- Closes the top of a vertical lift column and carries the ball screw's thrust bearings. 20 a year.
- Datum: middle of the column's back; y is negative toward the front.
- The column's end has four M5 threads at x = ±61, y = −9 and −27 mm.
- Screw axis at y = −39 mm. Two angular contact bearings, 12 x 28 x 8 mm, lie over a shim, 0.5 mm as drawn and chosen to suit. Their top must be flush with the head, where a motor mount clamps them.
- The mount is 60 mm square, with M5 threads from below on a 70 mm circle, on its diagonals.
- A folded cover wraps the front: 136 mm inside width, inside face at y = −111 mm, bends of 8 mm inside radius. Two M4 screws hold it at x = ±40 mm.
- A rubber buffer with an M6 stud hangs at y = −78 mm.
- Peak thrust: 2000 N either way. Sparks and dust outside.

The bearings set the thickness. Two of 8 mm and the shim need a bore 16.5 mm deep, and a lip must remain below them. A 20 mm plate leaves 3.5 mm, with a 24 mm hole for the screw. The lip bears on a ring of 163 mm², so 2000 N gives about 12 MPa. Upward thrust goes into the motor mount. Each bearing may be up to 0.12 mm narrower than 8 mm, so over a fixed shim the pair could lie 0.24 mm low and slide when the thrust turns round. The shim is therefore chosen at assembly, so that the bearings stand flush or up to 0.02 mm proud, never below.

It is milled from 6061-T6 in three set-ups, with the bearing seat bored to the bearings' 28 mm. The four mount screws are counterbored from below, so their heads don't stand into the lift's travel.

The plate is 135.6 mm wide, which leaves 0.2 mm to the cover on each side. Its front corners have the cover's 8 mm radius. The front edge is thick enough for the cover's M4 threads, and the buffer screws into a through thread.

The model, in build123d:

```python
"""Column head."""

import math
from build123d import *

UP, DOWN, RIGHT, LEFT, BACK, FRONT = (0, 0, 1), (0, 0, -1), (1, 0, 0), (-1, 0, 0), (0, 1, 0), (0, -1, 0)
PITCH = {3: 0.5, 4: 0.7, 5: 0.8, 6: 1, 8: 1.25}
CLEAR = {3: 3.4, 4: 4.5, 5: 5.5, 6: 6.6, 8: 9}
SINK = {4: 8, 5: 10, 6: 11}
LEAD_IN = 0.5
RACK_GEARBOX = dict(piece="Gearbox", pilot=50, nose=18, pcd=70, collar=20, shoulder=20, shaft=16, reach=48, key=10, ratio=25)
C_GEARBOX = dict(piece="Swivel gearbox", pilot=40, nose=3, pcd=52, collar=17, shoulder=5, shaft=14, reach=35, key=9, ratio=20)
SERVO_60 = dict(size=60, flange=7, pilot=50, pcd=70, screw=5, shaft=14, reach=30)
COLUMN_W = 140
COLUMN_HEAD_T = 20
COLUMN_END_SCREWS = [(x, y) for x in (-61, 61) for y in (-9, -27)]
SCREW_Y = -39
THRUST = (12, 28, 8)
SHIM = 0.5
Z_COVER_T = 2
Z_COVER_R = 8
Z_COVER_Y = -111
Z_COVER_SCREWS = 40
Z_BUFFER_Y = -78
CUT = Mode.SUBTRACT
BELOW = (Align.CENTER, Align.CENTER, Align.MAX)


def on(point, z=UP, x=None):
    """A place at the point, its z axis along z."""
    return Location(Plane(origin=point, z_dir=z, x_dir=x or (BACK if z in (LEFT, RIGHT) else RIGHT)))


def ring(diameter, count, start=0):
    turns = [math.radians(start + 360 * k / count) for k in range(count)]
    return [(diameter / 2 * math.cos(t), diameter / 2 * math.sin(t)) for t in turns]


def flat(points, z, way=UP):
    """Places on a level face."""
    return [on((x, y, z), way) for x, y in points]


def upright(points, y, way=FRONT):
    """Places, given as x and z, on a face square to y."""
    return [on((x, y, z), way) for x, z in points]


def block(x, y, z, mode=Mode.ADD):
    """A box between two values on each axis; one number is a width about zero."""
    spans = [sorted(s) if isinstance(s, tuple) else (-s / 2, s / 2) for s in (x, y, z)]
    with Locations(tuple((a + b) / 2 for a, b in spans)):
        Box(*(b - a for a, b in spans), mode=mode)


def drilled(places, d, depth):
    with Locations(*places):
        Cylinder(d / 2, depth, align=BELOW, mode=CUT)


def seat(place, d, depth, lead=LEAD_IN):
    """A bore that fits, with a lead-in."""
    drilled([place], d, depth)
    with Locations(place):
        Cone(d / 2, d / 2 + lead, lead, align=BELOW, mode=CUT)


def tapped(places, size, depth):
    """A blind thread, with its core hole three pitches deeper."""
    drilled(places, size, depth)
    drilled(places, round(size - PITCH[size], 1), depth + 3 * PITCH[size])


def counterbored(places, size, depth, sink=None):
    drilled(places, CLEAR[size], depth)
    drilled(places, SINK[size], sink or size + 0.5)


RACK_GEARBOX_SCREWS, C_GEARBOX_SCREWS, SERVO_SCREWS = (ring(flange["pcd"], 4, 45) for flange in (RACK_GEARBOX, C_GEARBOX, SERVO_60))


def column_end(thickness):
    with BuildPart() as plate:
        block(COLUMN_W - 2 * Z_COVER_T - 0.4, (Z_COVER_Y, 0), (0, thickness))
        fillet(plate.edges().filter_by(Axis.Z).group_by(Axis.Y)[0], Z_COVER_R)
        drilled(flat(COLUMN_END_SCREWS, thickness), CLEAR[5], thickness)
        tapped(upright([(s * Z_COVER_SCREWS, thickness / 2) for s in (-1, 1)], Z_COVER_Y), 4, 10)
        drilled([on((0, Z_BUFFER_Y, thickness))], 6, thickness)
    return plate.part


top = on((0, SCREW_Y, COLUMN_HEAD_T))
with BuildPart() as head:
    add(column_end(COLUMN_HEAD_T))
    seat(top, THRUST[1], 2 * THRUST[2] + SHIM)
    drilled([top], THRUST[1] - 4, COLUMN_HEAD_T)
    counterbored(flat([(x, SCREW_Y + y) for x, y in SERVO_SCREWS], 0, DOWN), 5, COLUMN_HEAD_T)

result = head.part
```
